The first segment of a prosthetic finger is built on two parallel spring-steel plates. They need joining at two places so that they act as one beam.

- Plates: 1.21 mm thick, inner faces 3.42 mm apart.
- Holes: 2.01 mm, countersunk to 2.8 mm on both faces, because one plate serves either side.
- A moving steel link passes 0.08 mm outside each plate, so nothing may stand out.
- The joint is permanent and must keep the plates from closing up or spreading when the fingertip takes a 50 N knock.
- Four fingers a hand and 60 hands a year make 480 pieces.

A screw head or a spacer with a nut would foul the link, which leaves only 0.08 mm. A rivet set flush into the countersinks needs no height at all, and the joint never has to open.

The rivet is turned from 304, which is soft enough to be set cold and does not rust. Its middle is 3.42 mm long and keeps the plates at their distance. The diameter there is 3.2 mm: the inner countersinks open to 2.8 mm, so a shoulder no wider than that would sink into them instead of bearing on the plate.

Both ends are 2 mm in diameter and fill the holes. Setting spreads them to 2.8 mm over the last 0.4 mm, level with the plates' outer faces, 5.84 mm apart. The program draws the rivet in this set shape, which would not pass the holes. It is turned with straight 2 mm ends, each 1.61 mm long, so 6.64 mm overall. Each end then stands 0.4 mm out of its plate before setting: a countersink takes 0.57 mm³ more than the straight end, or 0.18 mm of its length, and the inner one may fill as well as the outer. What is left over is filed level with the plate. The rivet is alike at both ends, so it cannot be put in the wrong way round.

The part in OpenSCAD (millimetres):

```openscad
// Spar rivet. Spaces the two spars and makes one beam of them; both ends are set flush. Drawn as set, not as turned.

$fn = 96;

PIN_D = 2;
SECTOR_T = 3.42;
SPAR_T = 1.21;
RIVET_D = 3.2;
RIVET_HEAD = 2.8;

shoulder = SECTOR_T / 2;
face = SECTOR_T / 2 + SPAR_T;

// A pin that is alike at both ends, from the (radius, z) corners of its upper half.
module stepped_pin(half) {
    last = len(half) - 1;
    rotate_extrude()
        polygon([
            [0, -half[last][1]],
            for (i = [last : -1 : 0]) [half[i][0], -half[i][1]],
            for (p = half) p,
            [0, half[last][1]]
        ]);
}

stepped_pin([
    [RIVET_D / 2, shoulder],
    [PIN_D / 2, shoulder],
    [PIN_D / 2, face - (RIVET_HEAD - PIN_D) / 2],
    [RIVET_HEAD / 2, face]
]);
```
